The tachometer's stator and the pole-sensor board of a servo motor must be turned together on the shaft axis to set the timing, then locked. Design what carries them. Its seat on the motor's rear shield is zero, positive to the tail.

In the seat is a Ø74 bore 2.5 deep. Three bought clamps stand round it at radius 43.3; each grips with a Ø9 lip, 3 above the seat, and has a Ø6 foot below that. The tachometer's stack, Ø64.1 and 10 long, lies from 11 to 21, and its winding reaches 7 further each way at up to Ø56. A magnet ring turns inside the stack with 0.5 of air. An M3 set screw at 16, at an angle of 90°, locks the stack by a notch 1.5 deep in its rim. The board, Ø78, lies at 35.5 on three M3 screws at radius 35, at 75°, 195° and 315°. A cable outside leaves room up to Ø82.

The place is dry, warm and almost free of load. 4,000 pieces a year.

Everything here is round and must be concentric, because the tachometer has a small air gap. I turn it from 6061-T6 tube, which saves boring out a solid bar, and then drill and tap it.

A Ø74 pilot, 2 long, centres it in the shield and lets it turn for timing. The flange is Ø80 and 3 thick. It clears the clamps' feet by 0.3 mm and reaches 1.2 mm in under their lips.

From the tail the bore is Ø64 down to 11, where it steps in to Ø60. The stack shrinks in against that shoulder, and the winding's front head passes through the smaller bore. The set screw's hole goes through the wall at the middle of the stack.

The outside is Ø76, so the wall round the stack is 6 thick. The board's M3 threads at radius 35 sit in the middle of it, with 1.5 mm of metal on either side.

CAD program (CadQuery, mm):

```python
"""Tacho carrier."""

from math import cos, radians, sin, tan
import cadquery as cq

FLANGE_T = 10
HOUSING_L = 164
REAR_L = 34
REAR_X = FLANGE_T + HOUSING_L
FEEDBACK_X = REAR_X + REAR_L
EDGE = 0.3
LEAD_IN, LEAD_IN_L = 0.3, 0.8  # 20 degree lead-in of bores and spigots
SPIGOT_PLAY = 0.08  # off the spigot's diameter
PITCH = {2.5: 0.45, 3: 0.5, 4: 0.7, 5: 0.8, 6: 1}  # ISO 261 coarse threads
DRILL_POINT = 140
JOINT_DEPTH = 5
SHEET_T = 0.5
TACHO_KEY = (3, 1.5)
TACHO_X = 214
TACHO_SHEETS = 20
TACHO_L = TACHO_SHEETS * SHEET_T
TACHO_SEAT_D = 64
CARRIER_X = FEEDBACK_X - JOINT_DEPTH
CARRIER_D, CARRIER_L, CARRIER_BORE, CARRIER_FLANGE_D, CARRIER_PILOT_D, CARRIER_PILOT_L = 76, 35.5, 60, 80, 74, 2
CLAMP_FOOT_H = 3
BOARD_SCREW_R = 35
BOARD_SCREWS = (75, 195, 315)


def spigot(d, tip, root):
    """The turned path over a spigot, from its end face to its root."""
    r, way = (d - SPIGOT_PLAY) / 2, 1 if root > tip else -1
    return [(r - LEAD_IN, tip), (r, tip + way * LEAD_IN_L), (r, root)]


def socket(d, mouth, floor, lead_in=(LEAD_IN, LEAD_IN_L)):
    """The turned path into a bore, from its mouth to its floor."""
    way = 1 if floor > mouth else -1
    return [(d / 2 + lead_in[0], mouth), (d / 2, mouth + way * lead_in[1]), (d / 2, floor)]


def polar(r, angle):
    return r * cos(radians(angle)), r * sin(radians(angle))


def drill_depth(d, thread):
    """Full-diameter depth of the core hole under a blind thread."""
    return thread + 2 * PITCH[d]


def tapped_hole(d, thread):
    """A blind tapped hole, from z = 0 downward."""
    core_r, depth = (d - PITCH[d]) / 2, drill_depth(d, thread)
    return (
        cq.Workplane("XZ")
        .polyline([
            (0, 0),
            (d / 2, 0),
            (d / 2, -thread),
            (core_r, -thread),
            (core_r, -depth),
            (0, -depth - core_r / tan(radians(DRILL_POINT / 2))),
        ])
        .close()
        .revolve(360, (0, 0), (0, 1))
    )


M3_DEEP = 7
CARRIER_STEP = TACHO_X - CARRIER_X
TACHO_SCREW_Z = CARRIER_STEP + TACHO_L / 2
CARRIER_PILOT = [*spigot(CARRIER_PILOT_D, -CARRIER_PILOT_L, 0), (CARRIER_FLANGE_D / 2, 0)]
CARRIER_OUTSIDE = [(CARRIER_FLANGE_D / 2, CLAMP_FOOT_H), (CARRIER_D / 2, CLAMP_FOOT_H), (CARRIER_D / 2, CARRIER_L - EDGE), (CARRIER_D / 2 - EDGE, CARRIER_L)]
CARRIER_INSIDE = [*socket(TACHO_SEAT_D, CARRIER_L, CARRIER_STEP), (CARRIER_BORE / 2, CARRIER_STEP), (CARRIER_BORE / 2, -CARRIER_PILOT_L)]

carrier = (
    cq.Workplane("XZ")
    .polyline([*CARRIER_PILOT, *CARRIER_OUTSIDE, *CARRIER_INSIDE])
    .close()
    .revolve(360, (0, 0), (0, 1))
)
for angle in BOARD_SCREWS:
    carrier = carrier.cut(tapped_hole(3, M3_DEEP + 0.5).translate((*polar(BOARD_SCREW_R, angle), CARRIER_L)))

# key screw hole, through the wall on the +Y side
key_hole = cq.Workplane("XZ", origin=(0, 0, TACHO_SCREW_Z)).circle(TACHO_KEY[0] / 2).extrude(-CARRIER_D)

result = carrier.cut(key_hole)
```
